- Carries every outside connection of a robot's base and closes the opening behind them (IP67, coolant).
- Datum: the centre of the opening, seen from outside; x right, y up.
- Base pad: 134 × 106, flat. Opening 110 × 76, with an O-ring groove round it out to about 118 × 84. Six M4 threads at x = 0 and ±59, y = ±45.5.
- Main connector, size 16B: centre at (0, −16), needs an opening of 82 × 35; four M4 screws at ±51.5, ±16 from its centre.
- Two M12 sockets with M16 × 1 threads at (−42, 22) and (−18, 22).
- Two air ports with M8 × 0.75 threads at (24, 22) and (42, 22).
- No room for a spanner behind the plate once cables are in.
- Load: plugging by hand, and 1 m of water.
- 1,000 a year.

Nothing here needs depth, so a flat laser-cut plate will do. Stainless 304 resists coolant without paint, which would chip under the fittings and spoil the O-ring's face.

The thickness follows from the threads. With no room for nuts behind, every fitting screws into the plate itself. At 4 mm, an M4 has nearly six turns and an M16 × 1 has four. These threads are drilled and tapped in a jig after cutting.

The plate is 133 × 105 mm, half a millimetre inside the pad all round. Its back stays plain and rests metal to metal on the pad, over the O-ring. Water at 1 m depth presses on the sealed area with only about 100 N. It pushes the plate onto the pad, so the six screws carry none of it.

All fittings lie within the O-ring. Their holes therefore lead inside, and each relies on its own seal. The connector's four screws have none: water could pass under their heads and down the threads, beside the connector's gasket. Each needs a bonded seal washer M4 under its head. The six fixing holes, 4.5 mm wide, lie outside the O-ring.

The part in build123d (millimetres):

```python
"""Connector plate."""

from types import SimpleNamespace as Sizes
from build123d import *

CLEAR = {2.5: 2.9, 3: 3.4, 4: 4.5, 5: 5.5, 6: 6.6, 8: 9, 12: 14}
FITTING_THREAD = 16
REAR_PAD = Sizes(w=134, z=59, h=106, window=(110, 76), screws=[(x, y) for x in (-59, 0, 59) for y in (-45.5, 45.5)], t=4, y=118)
CONNECTOR = Sizes(w=113, h=43, high=29, y=-16, window=(82, 35), screws=[(x, y) for x in (-51.5, 51.5) for y in (-16, 16)], contacts=(12, 6), pitch=(5.6, 4.4))  # bulkhead housing of size 16B
REAR_SOCKETS = [(-42, 22), (-18, 22)]
REAR_PORTS = [(24, 22), (42, 22)]
PORT_THREAD = 8


def frame_outline(size, window=None, window_y=0):
    with BuildSketch() as sketch:
        RectangleRounded(*size, min(4, size[1] / 8))
        if window:
            with Locations((0, window_y)):
                RectangleRounded(*window, 5, mode=Mode.SUBTRACT)
    return sketch.sketch


def pad_size(pad):
    return pad.w - 1, pad.h - 1


CONNECTOR_SPOTS = [(x, y + CONNECTOR.y) for x, y in CONNECTOR.screws]
outline = frame_outline(pad_size(REAR_PAD), CONNECTOR.window, CONNECTOR.y)
holes = [(CLEAR[4], REAR_PAD.screws), (4, CONNECTOR_SPOTS), (FITTING_THREAD, REAR_SOCKETS), (PORT_THREAD, REAR_PORTS)]
thickness = REAR_PAD.t

with BuildPart() as part:
    with BuildSketch():
        add(outline)
        for d, spots in holes:
            with Locations(spots):
                Circle(d / 2, mode=Mode.SUBTRACT)
    extrude(amount=thickness)

result = part.part
```
